Two of these per toy car, 400,000 a year, each carrying one driven wheel that owners pull off by hand. Distances are outward from the car's centre plane.
- Plain plastic bearings, 3.1 mm bore: 0.8 (closed end) to 8.2, and 17.15 to 22.3.
- A nylon gear, 3.12 mm bore and 4.5 mm long, must sit fast with its inner face at 12.5. It goes on from the outer end.
- Between 10.5 and 11.9, another gear's teeth pass 2.16 mm from the axis.
- The wheel has a hexagonal socket from 22.8 to 28.75, 2.58 mm across flats at its tightest. Behind it an O-ring, 1.5 mm bore and 1.5 mm cord, is held between 28.75 and 30.45 and should snap on the shaft. The wheel's cap bottoms at 31.8.
- Loads: 21 mN m at stall; 24 N on the tread at 23.3, and around 400 N there in a fall; 70 N of thumb pressing inward.
- Damp floors and wet cleaning.

A fall on one wheel sets the material. The tread is 3.6 mm outside the middle of the outer bearing, so 400 N bends the 3 mm journal to about 400 × 3.6/2.65 = 540 MPa. That calls for a bolt steel, hardened and tempered to class 8.8 (640 MPa yield) after forming and turning and before plating, since it would bend if left as soft as the wire. Drop tests must still show that it stays straight. Under the steady 24 N it is only 33 MPa.

I head it from wire. The dies form a 3.8 mm shoulder from 11.5 to 12.5 mm, which locates the gear and clears the passing teeth by 0.26 mm. They also form the hexagon, 2.5 mm across flats. The gear slides over hexagon and journal and is pressed on a 3.2 mm seat, knurled so that it grips.

The O-ring's neck is 1.6 mm across, from 28.8 to 30.4, behind a tip of 2.46 mm. It is too deep to roll, so it is turned. The ends are chamfered to start in the bearing and the ring. Nickel plating keeps off rust.

The part in CadQuery (millimetres):

```python
"""Half shaft."""

import math

import cadquery as cq

SHAFT_D, SHAFT_START, SHAFT_END = 3, 0.95, 31.8
HEX_AF, HEX_START, HEX_END = 2.5, 22.7, 28.5
TIP_D, NECK_D, NECK_START, NECK_END = HEX_AF - 0.04, 1.6, 28.8, 30.4
GEAR_SEAT_D, SHOULDER_D, SHOULDER_L = 3.2, 3.8, 1  # the output gear slips over the journal and is pressed up to the shoulder
GEAR_STEP = 2
FIRST_Z = 8.5
OUTPUT_L = 4.5


def shank_profile():
    """(radius, z) from the half shaft's inner end to its hexagon: journal, shoulder, the gear's seat with its lead-in, and journal."""
    r, seat, shoulder, end = SHAFT_D / 2, GEAR_SEAT_D / 2, SHOULDER_D / 2, OUTPUT_Z + OUTPUT_L - 0.1
    return [(0, SHAFT_START), (r - 0.3, SHAFT_START), (r, SHAFT_START + 0.3), (r, OUTPUT_Z - SHOULDER_L), (shoulder, OUTPUT_Z - SHOULDER_L), (shoulder, OUTPUT_Z),
            (seat, OUTPUT_Z), (seat, end - 0.4), (r, end), (r, HEX_START)]


OUTPUT_Z = FIRST_Z + 2 * GEAR_STEP

tip, neck = TIP_D / 2, NECK_D / 2
shaft = (
    cq.Workplane("XZ")
    .polyline([*shank_profile(), (tip, HEX_START), (tip, NECK_START), (neck, NECK_START), (neck, NECK_END),
               (tip, NECK_END), (tip, SHAFT_END - 0.5), (tip - 0.4, SHAFT_END), (0, SHAFT_END)])
    .close()
    .revolve(360, (0, 0), (0, 1))
)
hexagon = (
    cq.Workplane("XY", origin=(0, 0, HEX_START))
    .polygon(6, HEX_AF / math.cos(math.pi / 6))
    .extrude(HEX_END - HEX_START)
)

result = shaft.union(hexagon)
```
